A sprung clamp holds the barrel in a syringe pump: the user lifts it, swings it over and lets it down. This part is its moving upright. Datum: the holder's top face.

- The holder guides it in a 6.1 mm bore, from the top face to 16 mm below.
- Under the guide is a coil spring, 7.0 mm inside. It pushes down on a washer 1.6 mm thick with a 6.4 mm hole, which the part must carry.
- A fixed plate with its underside at -38 mm stops the washer at full lift.
- On top sits a clamp plate 2 mm thick with a 4.2 mm hole, held by a knob with an M4 thread. Its underside must travel from the top face to 32 mm above it.
- A drip tray lies about 76 mm below the datum.
- Load: 15.5 N, acting 36 mm to one side, and knocks on the raised knob.
- Spring and washer are fitted from below. The place is wet; 1,500 a year.

The post slides and turns in a short guide and sticks up where it can be knocked. I turn it from 420 stainless, harden it to about 45 HRC and grind it to 6 mm, which leaves 0.1 mm of play in the bore.

The length follows from the lift. At full lift the washer lies against the plate at -38 mm while the shoulder is 32 mm up, so washer and shoulder are 70 mm apart. A groove for a 5 mm E-clip holds the washer, and the post ends 2 mm below the clip. That makes 74.2 mm under the shoulder, which just clears the tray when the clamp is right down. With the clip off, the post can be taken out.

The top is an M4 stud, 10 mm long. Its shoulder seats the clamp plate and the knob pulls down on it.

The clamp's own load is small: 15.5 N × 36 mm gives about 26 MPa in the 6 mm section, and the M4 stud alone would see under 200 MPa. The hardening is there for the knocks.

The part in CadQuery (millimetres):

```python
"""Clamp post. Origin: the shoulder under the plate."""

import math
import cadquery as cq

SHEET = 1
DECK_Z = 85
HOLDER_H = 32
GROOVE_DEPTH = 7  # of the V groove in the holder's top, in which the barrel lies
BASE_T = 5
BASE_Z = DECK_Z - SHEET - BASE_T
BARREL_D = 21.5
SYRINGE_Z = DECK_Z + HOLDER_H + math.sqrt((BARREL_D / 2) ** 2 - GROOVE_DEPTH**2)  # the barrel's axis; it rests on the two edges of the holder's groove
POST_D = 6
CLAMP_Z = SYRINGE_Z + BARREL_D / 2
CLAMP_LIFT, POST_STUD_L, POST_TAIL = 13, 10, 2
WASHER_T, CLIP_T, CLIP_GROOVE = 1.6, 0.7, 5
SEAT_Z = BASE_Z - CLAMP_LIFT
POST_GROOVE = CLAMP_Z - SEAT_Z + WASHER_T
POST_L = POST_GROOVE + CLIP_T + POST_TAIL


def turned(*outline):
    """A solid of revolution about z from (radius, z) corners."""
    return cq.Workplane("XZ").polyline(outline).close().revolve(360, (0, 0, 0), (0, 1, 0))


r = POST_D / 2
post = turned((0, -POST_L), (r - 0.5, -POST_L), (r, 0.5 - POST_L), (r, 0), (2, 0), (2, POST_STUD_L - 0.5), (1.5, POST_STUD_L), (0, POST_STUD_L))
clip_groove = (  # for a DIN 6799 clip
    cq.Workplane("XY")
    .workplane(offset=-POST_GROOVE)
    .circle(r)
    .circle(CLIP_GROOVE / 2)
    .extrude(-CLIP_T - 0.05)
)

result = post.cut(clip_groove)
```
